The forearm of a small welding robot joins the elbow to the first wrist joint and leads the wires between them.

Origin: the centre of the elbow's coupling face, with z along the elbow's axis.
- Elbow side: a flange arrives from +z with a spigot 57.9 across and 8 long. Its eight keyholes lie on a 68 circle and need standing M3 screws. An O-ring of 1.5 cord seals it.
- Wrist side: coupling face at x = 184.5, z = −63.5, facing +x. The joint there has a 48 bore, 8.5 deep, with an O-ring of 1.5 cord in a step at its mouth, and six standing M3 hexagon screws on a 58 circle. They are passed over, turned 12° and tightened with a spanner from the forearm's side.
- One cross pin fixes the angle of each coupling.
- Two wire pairs run inside without sharp corners.
- Peak moment 70 N m. Keep it light; every gram loads the shoulder.
- Splashes and spatter outside.
- 200 a year.

The two faces stand at right angles and 63.5 out of line, so a straight turned tube can't join them. Milling the shape from solid would leave the bent inside unreachable. I cast it in sand from A356-T6, on one bent core that runs from end to end. At 200 a year a pattern pays, a die does not.

The body leaves the elbow in a quarter bend of 51.5 radius and runs straight to the wrist. It narrows to 60 across at a waist with a 4 mm wall, and thickens to meet the collars.

The slimmest section is the neck behind the wrist's rim, 50 outside and 40 inside. There 70 N m gives 9.7 MPa, so casting sets the walls, not strength. The 3 mm rim works harder. The most loaded of its six screws pulls 4 × 70 000 / (6 × 58) = 805 N, 4 mm outside the neck. Spread over a sixth of the neck's circumference, 26 mm less the 7 that the keyhole's wide end takes, that bends the rim to about 113 MPa, over two thirds of the 165 MPa at which A356-T6 yields.

Only the couplings are machined. The elbow end gets a 58 bore, an O-ring step and eight M3 threads. The wrist end gets a spigot, keyholes in a 3 mm rim, and a groove up to 8 behind the face where the spanner works.

Left square, five edges inside would rub the wires: both ends of the 40 bore at the wrist and of the 54 bore at the elbow, and the mouth of the cross pin's hole in the 40 bore. So the bores' ends are rounded by 1, and the hole's mouth is chamfered by 0.3. More wouldn't fit there: the hole stops 1.45 short of the spigot's tip, and the round takes 1 of that. The core rounds the two inner ends; the two outer ones are turned with the couplings.

The part in build123d (millimetres):

```python
"""Forearm. Leaves the elbow along -z and bends toward the wrist along x."""

import math
from dataclasses import dataclass
from build123d import *

SHIM = 0.46
FOREARM = 228
WRIST_OFFSET = 115
WRIST = 117.5
RIM_T = 3
GROOVE_END = 8
SPIGOT = 8
TWIST = 12
PIN_DEPTH = 5
O_STEP = (1.2, 2.2)
CROSS_Z = 12.5
CROSS_W = 10
HUB_T = 2
CROSS_END = CROSS_Z + CROSS_W
BOSS_Z = CROSS_END + HUB_T
TUBE_Z = 9.5
WALL = 4
SPIGOT_PLAY = 0.1
PIN_SINK = 0.2
NOSE = 3
BOARD_Z = 10
BOARD_T = 1.6
MID_POST = 8
FLEX_Z = BOARD_Z + BOARD_T + MID_POST


@dataclass(frozen=True)
class Size:
    """One size of joint."""
    name: str
    r: float  # housing
    out: float  # from the coupling face to the branch's axis
    branch: float  # from the joint's axis to the branch's face
    top: float  # from the branch's axis to the top of the cap
    seam: float  # the cap's seam above the branch's axis, and its slant
    slant: float
    bolts: int
    cross: tuple  # crossed roller bearing: bore, outside
    gear: int  # strain wave frame size
    spline: tuple  # circular spline: outside, width, bolt circle, screws
    cup: tuple  # flexspline: depth, boss, bolt circle, screws and their thread; class 12.9, they hold the peak torque by friction
    plug_bore: float  # wave generator
    clip_groove: float  # DIN 471
    motor: tuple  # outside, stack, end winding, stator bore, rotor bore
    ball: tuple  # the two input bearings: bore, outside
    seal: tuple  # input seal: bore, outside
    tube: tuple  # hollow shaft: outside, bore, outside of its seal
    last_post: float
    torque: tuple  # N m: motor, joint rated, joint peak
    amps: float  # a phase, at the motor's rated torque
    speed: float
    clutch: int  # N on the brake wheel; it slips at 80, 50 or 23 N m of the joint, over the weight's moment and under the gear's peak

    bolt_r = property(lambda s: s.r - 7)
    neck_r = property(lambda s: s.r - 11)
    pilot_r = property(lambda s: s.r - 12)
    rim_r = property(lambda s: s.r - 2.4)
    band_d = property(lambda s: 2 * s.r + 0.2)
    pin_angle = property(lambda s: 720 / s.bolts)
    ring_screws_r = property(lambda s: s.cross[1] / 2 + 4.2)
    land_r = property(lambda s: s.cross[0] / 2 + 2.5)
    pitch_r = property(lambda s: round(s.gear * 1.27, 1))
    cavity_r = property(lambda s: max(s.pitch_r + 1.2, s.land_r + 1))
    spline_z = property(lambda s: BOSS_Z + s.cup[0])
    support_z = property(lambda s: s.spline_z + s.spline[1])
    nose_z = property(lambda s: s.spline_z + 0.5 - NOSE)
    ball_z = property(lambda s: s.support_z + 1)
    floor_z = property(lambda s: s.support_z + 9)
    stack_z = property(lambda s: s.floor_z + 1 + s.motor[2])
    support_end = property(lambda s: s.stack_z + s.motor[1] + s.motor[2] + 2)
    rear_z = property(lambda s: s.support_end + 5)
    motor_r = property(lambda s: s.motor[0] / 2)
    post_r = property(lambda s: s.motor_r + 2.5)
    board_r = property(lambda s: s.motor_r + 6)
    brake_r = property(lambda s: s.motor_r - 2.5)
    lane = property(lambda s: (s.motor_r + 1.5 + s.r - WALL) / 2)
    journal_r = property(lambda s: s.ball[0] / 2 - 0.1)
    clutch_r = property(lambda s: s.ball[1] / 2 - 0.5)
    disc_bore = property(lambda s: s.tube[0] + 2.5)
    disc_screws_r = property(lambda s: (s.tube[0] + s.ball[0]) / 4 + 0.6)
    tube_l = property(lambda s: s.rear_z + FLEX_Z - TUBE_Z)
    cap_seat = property(lambda s: s.rear_z + FLEX_Z + SHIM + s.last_post)
    seam_plane = property(lambda s: Plane(Pos(0, 0, s.out + s.seam) * Rot(0, -s.slant, 0)))
    branch_face = property(lambda s: Plane((s.branch, 0, s.out), (0, 0, 1), (1, 0, 0)).location)


LARGE = Size("Large", r=47.5, out=62, branch=55, top=62, seam=42, slant=10, bolts=8, cross=(40, 65), gear=20, spline=(70, 7.5, 62, 12), cup=(21.3, 32, 24, 8, 5),
             plug_bore=25, clip_groove=23.9, motor=(70, 10, 5, 51, 40), ball=(30, 37), seal=(33, 40), tube=(15, 12.7, 21), last_post=10, torque=(0.75, 50, 105), amps=7.2, speed=180, clutch=120)
MEDIUM = Size("Medium", r=41, out=56, branch=47, top=64, seam=39, slant=8, bolts=8, cross=(40, 65), gear=17, spline=(60, 6.5, 54, 12), cup=(21.4, 27.2, 20, 8, 4),
              plug_bore=22, clip_groove=21, motor=(60, 10, 4.5, 43, 33), ball=(25, 32), seal=(28, 35), tube=(12, 10.3, 18), last_post=8, torque=(0.5, 31, 70), amps=5.5, speed=180, clutch=90)
SMALL = Size("Small", r=36, out=74, branch=43.5, top=55, seam=25, slant=20, bolts=6, cross=(30, 55), gear=14, spline=(50, 6, 44, 6), cup=(18.5, 23.5, 17.2, 6, 4),
             plug_bore=18, clip_groove=17, motor=(50, 8, 4, 35, 26), ball=(20, 27), seal=(22, 28), tube=(10, 7.9, 15), last_post=22, torque=(0.25, 10, 35), amps=3.4, speed=220, clutch=50)
FOREARM_DROP = LARGE.branch + LARGE.out - MEDIUM.out + WRIST - WRIST_OFFSET
FOREARM_END, FOREARM_STUB = FOREARM - SMALL.branch, 12
FOREARM_RADII, FOREARM_WAIST = (39.5, 30, 34), 135  # at the elbow, waist and wrist; the waist along the centre line
WIRE_ROUND, WIRE_CHAMFER = 1, 0.3  # where the wires pass: on the ends of both bores, and on the mouth of the cross pin's hole
DOWN = (Align.CENTER, Align.CENTER, Align.MAX)
CUT = Mode.SUBTRACT
PITCH = {2: 0.4, 2.5: 0.45, 3: 0.5, 4: 0.7, 5: 0.8, 6: 1, 8: 1.25}
CLEAR = {2: 2.2, 2.5: 2.7, 3: 3.4, 4: 4.5, 5: 5.5, 6: 6.6, 8: 9}


def sin(degrees):
    return math.sin(math.radians(degrees))


def cos(degrees):
    return math.cos(math.radians(degrees))


def tan(degrees):
    return math.tan(math.radians(degrees))


def polar(r, angle, z=0):
    return (r * cos(angle), r * sin(angle), z)


def outline(points, plane=Plane.XY):
    """A face through corners (u, v); (u, v, c) is chamfered by c, and (u, v, "R", r) is rounded."""
    spots, edges, turns = [Vector(p[0], p[1]) for p in points], [], []
    for k, (corner, at) in enumerate(zip(points, spots)):
        back, on = (spots[k - 1] - at).normalized(), (spots[(k + 1) % len(spots)] - at).normalized()
        half = back.get_angle(on) / 2
        reach = 0 if len(corner) == 2 else corner[2] if len(corner) == 3 else corner[3] / tan(half)
        crown = at + (back + on).normalized() * corner[3] * (1 / sin(half) - 1) if len(corner) == 4 else None
        turns.append((at + back * reach, crown, at + on * reach))
    for (start, crown, end), (following, _, _) in zip(turns, turns[1:] + turns[:1]):
        if (end - start).length > 1e-6:
            edges.append(Edge.make_line(start, end) if crown is None else Edge.make_three_point_arc(start, crown, end))
        if (following - end).length > 1e-6:
            edges.append(Edge.make_line(end, following))
    return plane * Face(Wire(edges))


def turned(points, at=Location(), mode=Mode.ADD):
    """Revolves the half section (radius, z) about the z axis of at."""
    revolve(at * outline(points, Plane.XZ), Axis(at.position, Plane(at).z_dir), mode=mode)


def mouths(spots, on):
    return [on * (spot if isinstance(spot, Location) else Pos(*spot)) for spot in spots]


def bored(spots, d, depth, on=Location()):
    """Flat-bottomed or through holes, down from each spot."""
    with Locations(*mouths(spots, on)):
        Cylinder(d / 2, depth, align=DOWN, mode=CUT)


def tapped(spots, m, depth, on=Location()):
    """Blind threads, drilled three pitches deeper."""
    core, floor = (m - PITCH[m]) / 2, -depth - 3 * PITCH[m]
    hole = Solid.revolve(outline([(0, 0), (m / 2, 0), (m / 2, -depth), (core, -depth), (core, floor), (0, floor - core / tan(59))], Plane.XZ), 360, Axis.Z)
    with Locations(*mouths(spots, on)):
        add(hole, mode=CUT)


def facing(at, out, across=None):
    """A place whose z axis points along out."""
    return (Plane(at, across, out) if across else Plane(at, z_dir=out)).location


def radial(r, angle, z):
    return facing(polar(r, angle, z), polar(1, angle), (0, 0, 1))


def bolt_angles(size):
    return [(k + 0.5) * 360 / size.bolts for k in range(size.bolts)]


def spigot_points(size):
    """The male half of a coupling, from the spigot's tip to the end of the groove for the screw heads."""
    r = size.pilot_r - SPIGOT_PLAY / 2
    return [(r, -SPIGOT, 0.6), (r, 0), (size.rim_r, 0), (size.rim_r, RIM_T), (size.neck_r, RIM_T), (size.neck_r, GROOVE_END)]


def keyholes(size, on=Location()):
    """Keyholes in the rim of a male coupling, and the hole for the positioning pin."""
    with BuildSketch(Plane(on)) as slots:
        for angle in bolt_angles(size):
            SlotArc(Edge.make_circle(size.bolt_r, start_angle=angle, end_angle=angle + TWIST), CLEAR[3])
            with Locations(polar(size.bolt_r, angle + TWIST)):
                Circle(3.5)
    extrude(slots.sketch, RIM_T, Plane(on).z_dir, mode=CUT)
    bored([radial(size.pilot_r, size.pin_angle, -PIN_DEPTH)], 3.1, 6, on)


def socket_points(size):
    """The female half of a coupling, from the O-ring's step at the face to the bottom of the pilot bore."""
    r, (wide, deep) = size.pilot_r, O_STEP
    return [(r + wide, 0), (r + wide, -deep), (r, -deep), (r, -SPIGOT - 0.5)]


def socket_threads(size, on):
    tapped([polar(size.bolt_r, angle) for angle in bolt_angles(size)], 3, 8, on)
    with Locations(on * radial(size.r - 1, size.pin_angle, -PIN_DEPTH)):
        CounterSinkHole(1.5, 3.36 + PIN_SINK, 12, 90)


FOREARM_WRIST = facing((FOREARM_END, 0, -FOREARM_DROP), (-1, 0, 0), (0, 0, -1))


def forearm_body(wall=0):
    """The forearm between its two collars: a quarter bend and a straight run, slimmest at its waist. With a wall, the room inside it."""
    bend = FOREARM_DROP - FOREARM_STUB
    arc = bend * math.pi / 2
    length = arc + FOREARM_END - FOREARM_STUB - bend
    (elbow, waist, wrist), rings = FOREARM_RADII, []
    for k in range(25):
        s = length * k / 24
        a = min(90, 90 * s / arc)
        share = (FOREARM_WAIST - s) / FOREARM_WAIST if s < FOREARM_WAIST else (s - FOREARM_WAIST) / (length - FOREARM_WAIST)
        end, mouth = (elbow, MEDIUM.pilot_r + 3) if s < FOREARM_WAIST else (wrist, SMALL.pilot_r)
        r = waist + (end - waist) * share ** 2 - (wall + (end - wall - mouth) * share ** 6 if wall else 0)
        rings.append(Wire.make_circle(r, Plane((bend * (1 - cos(a)) + max(0, s - arc), 0, -FOREARM_STUB - bend * sin(a)), (cos(a), 0, sin(a)), (sin(a), 0, -cos(a)))))
    return Solid.make_loft(rings)


collar = FOREARM_STUB + 1
with BuildPart() as arm:
    add(forearm_body())
    add(forearm_body(WALL), mode=CUT)
    turned([(MEDIUM.r - 1, -FOREARM_STUB - 1), (MEDIUM.r - 1, 0), *socket_points(MEDIUM), (MEDIUM.pilot_r - 2, -SPIGOT - 0.5, "R", WIRE_ROUND),
            (MEDIUM.pilot_r - 2, -FOREARM_STUB - 1, "R", WIRE_ROUND)])
    turned([(SMALL.pilot_r - 4, -SPIGOT, "R", WIRE_ROUND), *spigot_points(SMALL), (SMALL.r - 1.5, GROOVE_END), (SMALL.r - 1.5, collar),
            (SMALL.pilot_r - 4, collar, "R", WIRE_ROUND)], FOREARM_WRIST)
    socket_threads(MEDIUM, Location())
    keyholes(SMALL, FOREARM_WRIST)
    mouth = 3.1 / 2 + WIRE_CHAMFER  # of the cross pin's hole, chamfered from inside the bore
    turned([(0, -1), (mouth + 1, -1), (0, mouth)], FOREARM_WRIST * radial(SMALL.pilot_r - 4, SMALL.pin_angle, -PIN_DEPTH), CUT)

result = arm.part
```
